We need 30 of these a year: the ring that shows whole degrees on a hand-turned rotary table. It turns with the platter and also covers the joint to the housing below.

Heights are measured down from the underside of the platter's rim.

- Platter: 495 mm across, with a 449.97 mm spigot reaching 16 mm down. The rim's underside has eight M6 holes, tapped 13 mm deep, on a 468 mm circle. They lie midway between the eight T-slots, the first at 22.5°.
- Housing: flat top at 16 mm, 512 mm across. The ring must shed chips and coolant beyond its edge.
- Felt wiper in the housing, 488 to 502 mm across, its free top at 14.7 mm. It should be lightly squeezed.
- Fixed pointer: top face at 11 mm, its curved edge 258.3 mm from the axis. The user reads from above and from the side.
- Pedestals stand 262 mm from the axis.
- The ring carries no load but lives in coolant and chips.

The ring does two jobs, scale and roof, and its section follows from them. It is turned from C45, and the ticks and figures are milled afterwards.

A 450 mm bore centres it on the spigot with 0.03 mm of play. At 516 mm outside it overhangs the housing by 2 mm all round and passes the pointer with 0.3 mm to spare. At 15 mm high, its foot squeezes the felt by 0.3 mm and clears the housing by 1 mm.

The scale lies on a bevel of about 48°, so it can be read from above and from the side. The bevel starts level with the pointer's top, and there a degree is π × 516 / 360 = 4.5 mm wide. The 360 vee ticks start at that edge, with longer ones every 5 and 10 degrees. Without figures the user couldn't tell one ten from the next, so 0 to 350 are engraved above the ten-degree ticks. They are 4 mm high: the bevel is 14.9 mm long and these ticks take 9.4 mm, which leaves 5.5 mm, and so at least 0.7 mm stays plain below and above them. The handwheel, turned clockwise, turns the platter anticlockwise. The figures therefore rise clockwise as seen from above, and the reading grows as the handwheel is turned clockwise.

Eight M6 screws enter from below on a 468 mm circle, their heads sunk 7 mm. The counterbores end at 479 mm, inside the felt's track, so the felt rubs on an unbroken face.

CAD program (CadQuery, mm):

```python
"""Degree ring. Heights count upward here, and the underside of the platter's rim is at 91."""

from math import atan, degrees
import cadquery as cq

CLEAR = {6: (6.6, 11), 8: (9, 15), 10: (11, 18)}  # hole and counterbore for a cap screw
TICK, TICKS = 0.4, {1: 4, 5: 6, 10: 8}  # flank of a vee tick; length of every, every fifth and every tenth one
FIGURE_H, FIGURE_LINE, FIGURE_DEEP = 4, 0.5, 0.3  # height of the figures, width and depth of their lines
FIGURE_FOOT, FIGURE_PITCH = 10.1, 3  # from the bevel's lower edge, and from digit to digit
# The cutter's path for each digit, on a grid one wide and two high; the corners that it rounds are drawn square
PATHS = {
    "0": [(0, 0), (0, 2), (1, 2), (1, 0), (0, 0)],
    "1": [(0.5, 0), (0.5, 2)],
    "2": [(0, 2), (1, 2), (1, 1), (0, 1), (0, 0), (1, 0)],
    "3": [(0, 2), (1, 2), (1, 1), (0, 1), (1, 1), (1, 0), (0, 0)],
    "4": [(0, 2), (0, 1), (1, 1), (1, 2), (1, 1), (1, 0)],
    "5": [(1, 2), (0, 2), (0, 1), (1, 1), (1, 0), (0, 0)],
    "6": [(1, 2), (0, 2), (0, 0), (1, 0), (1, 1), (0, 1)],
    "7": [(0, 2), (1, 2), (1, 0)],
    "8": [(0, 1), (0, 2), (1, 2), (1, 0), (0, 0), (0, 1), (1, 1)],
    "9": [(1, 1), (0, 1), (0, 2), (1, 2), (1, 0), (0, 0)],
}
RIM = 91
RING_D, RING_TOP_D, RING_BORE, RING_FOOT, RING_EDGE = 516, 496, 450, 76, 80
BEVEL = degrees(atan(2 * (RIM - RING_EDGE) / (RING_D - RING_TOP_D)))
SINKS = {"ring": 7}  # depth of the screws' heads
DEGREE_RING = [
    (RING_BORE / 2, RING_FOOT + 0.5),
    (RING_BORE / 2 + 0.5, RING_FOOT),
    (RING_D / 2 - 0.5, RING_FOOT),
    (RING_D / 2, RING_FOOT + 0.5),
    (RING_D / 2, RING_EDGE),
    (RING_TOP_D / 2, RIM),
    (RING_BORE / 2 + 1, RIM),
    (RING_BORE / 2, RIM - 1),
]


def vee_tick(length):
    """An engraved line along -x that runs out at its end."""
    outline = [
        (length, -TICK / 2),
        (length, TICK / 2),
        (-length, TICK / 2),
        (-length - 1.4, 0),
        (-length, -TICK / 2),
    ]
    side = cq.Workplane("XZ").polyline(outline).close().extrude(TICK, both=True)
    tick = cq.Workplane("XY").polyline(outline).close().extrude(TICK, both=True).intersect(side)
    return tick.rotate((0, 0, 0), (1, 0, 0), 45).val()


def figures(number):
    """An engraved number above its tick, upright to a reader outside the ring: its top points along -x."""
    digits, unit, strokes = str(number), (FIGURE_H - FIGURE_LINE) / 2, []
    for n, digit in enumerate(digits):
        start = (n - (len(digits) - 1) / 2) * FIGURE_PITCH - (unit + FIGURE_LINE) / 2
        path = PATHS[digit]
        for (left, low), (right, high) in {tuple(sorted(ends)) for ends in zip(path, path[1:])}:
            corner = cq.Vector(-FIGURE_FOOT - FIGURE_LINE - high * unit, start + left * unit, -FIGURE_DEEP)
            size = (high - low) * unit + FIGURE_LINE, (right - left) * unit + FIGURE_LINE, 2 * FIGURE_DEEP
            strokes.append(cq.Solid.makeBox(*size, corner))
    return strokes[0].fuse(*strokes[1:]).clean()


ring = (
    cq.Workplane("XZ")
    .polyline(DEGREE_RING)
    .close()
    .revolve(360, (0, 0, 0), (0, 1, 0))
    .faces("<Z")
    .workplane(origin=(0, 0, RING_FOOT))
    .polarArray(468 / 2, 22.5, 360, 8)
    .cboreHole(*CLEAR[6], SINKS["ring"])
)

shapes = {every: vee_tick(length) for every, length in TICKS.items()}
edge = cq.Location((RING_D / 2, 0, RING_EDGE), (0, 1, 0), BEVEL)
engraving = []
for k in range(360):
    every = max(n for n in TICKS if k % n == 0)
    place = cq.Location((0, 0, 0), (0, 0, 1), k) * edge
    engraving.append(shapes[every].moved(place))
    if every == 10:  # the figures rise clockwise, seen from above
        engraving.append(figures(-k % 360).moved(place))

result = ring.cut(cq.Compound.makeCompound(engraving))
```
